The front guard of a package lift runs from 235 to 3,260 mm above the floor, and this is its left upright, which carries no lift load. Heights from its lower end: four horizontal rails, 35 mm deep with M6 threads in their ends, meet its right side at 17.5, 573, 1,963 and 3,007.5 mm; sheets 4 and 6 mm thick between them need their edges held in rubber; a side-guard post behind has M6 threads at 975, 2,530, 2,730 and 2,925 mm. Two steel straps with 6.6 mm holes come from a neighbouring guard and are screwed to the back at 103 and 389 mm with M6, and barbed plastic caps for 11 mm holes press into the front at the same heights; people may lean on the guard, and 12 are needed a year.

The sheets need a groove along the whole height, which an extruded profile already has. This one is 35 x 35 mm in 6063-T6, flush with the rails, with a slot 8 mm wide and 12 mm deep. Both sheet thicknesses fit it with different rubber. The post is sawn to 3,025 mm, drilled, countersunk and tapped, and left as delivered.

Rail screws pass through from the outer edge, with countersunk heads, so nothing stands out at the corner.

Screws to the side post enter from the front. Their heads sink 11 mm and bear on the profile's solid middle web, where a head on the 3 mm outer wall could crush it.

For the straps there are M6 threads through the post from behind, with 11 mm openings in the front wall that the caps close.

The part in FreeCAD (millimetres):

```python
"""Left front post."""

import FreeCAD as App
import Part
from FreeCAD import Vector

X, Y, Z = Vector(1, 0, 0), Vector(0, 1, 0), Vector(0, 0, 1)
LEFT, RIGHT = -1, 1
CLEAR = {4: 4.5, 5: 5.5, 6: 6.6, 8: 9, 10: 11, 12: 13.5, 14: 15.5}  # ISO 273 clearance holes
PROFILE = 35
BASE_TOP = 235
GUARD_TOP = 3260
SLOT_W = 8
SLOT_DEPTH = 12
PORT_D = 5
PROFILE_WALL = 3
PROFILE_WEB = 13
PROFILE_EDGE = 1
MID = PROFILE / 2
FIX_SINK, SINK_D, COUNTERSINK_D = MID - PROFILE_WEB / 2, 11, 13.5
FRONT_RAILS = (BASE_TOP + MID, 808, 2198, GUARD_TOP - MID)
POST_SCREWS_Z = {LEFT: (1210, 2765, 2965, 3160), RIGHT: (345, 1753, 2762)}
STRAPS_Z = (338, 624)


def drill(shape, d, depth, way, points):
    """Holes from these points along way."""
    for p in points:
        shape = shape.cut(Part.makeCylinder(d / 2, depth, Vector(*p), way))
    return shape


def outline(points):
    corners = [Vector(x, y, 0) for x, y in points]
    return Part.Face(Part.makePolygon(corners + corners[:1]))


def profile_points():
    """Outline and voids of the guard profile, with a panel slot on +x."""
    edge, lip, floor, inside = MID - PROFILE_EDGE, SLOT_W / 2, MID - SLOT_DEPTH, MID - PROFILE_WALL
    plain = [(edge, -MID), (MID, -edge), (MID, edge), (edge, MID)]
    slotted = plain[:2] + [(MID, -lip), (floor, -lip), (floor, lip), (MID, lip)] + plain[2:]
    void = [(-inside, PROFILE_WEB / 2), (inside, PROFILE_WEB / 2), (inside, inside), (-inside, inside)]
    return slotted + [(-x, -y) for x, y in plain], [void, [(-x, -y) for x, y in void]]


def guard_bar(length, joints=(), fixes=()):
    """A length of profile. joints: countersunk holes for the screws into rails; fixes: sunk holes from the outer face."""
    points, voids = profile_points()
    piece = outline(points).extrude(Z * length)
    for void in voids:
        piece = piece.cut(outline(void).extrude(Z * length))
    piece = drill(piece, PORT_D, length, Z, [(0, 0, 0)])
    piece = drill(piece, CLEAR[6], PROFILE, X, [(-MID, 0, z) for z in joints])
    for z in joints:
        piece = piece.cut(Part.makeCone(COUNTERSINK_D / 2, 0, COUNTERSINK_D / 2, Vector(-MID, 0, z), X))
    piece = drill(piece, SINK_D, FIX_SINK, Y, [(0, -MID, z) for z in fixes])
    piece = drill(piece, CLEAR[6], PROFILE, Y, [(0, -MID, z) for z in fixes])
    return piece


def above(foot, heights):
    return [z - foot for z in heights]


piece = guard_bar(GUARD_TOP - BASE_TOP, joints=above(BASE_TOP, FRONT_RAILS), fixes=above(BASE_TOP, POST_SCREWS_Z[LEFT]))
piece = drill(piece, 6, PROFILE, Y * -1, [(0, MID, z) for z in above(BASE_TOP, STRAPS_Z)])
piece = drill(piece, SINK_D, PROFILE_WALL, Y, [(0, -MID, z) for z in above(BASE_TOP, STRAPS_Z)])

result = piece.removeSplitter()
Part.show(result)
```
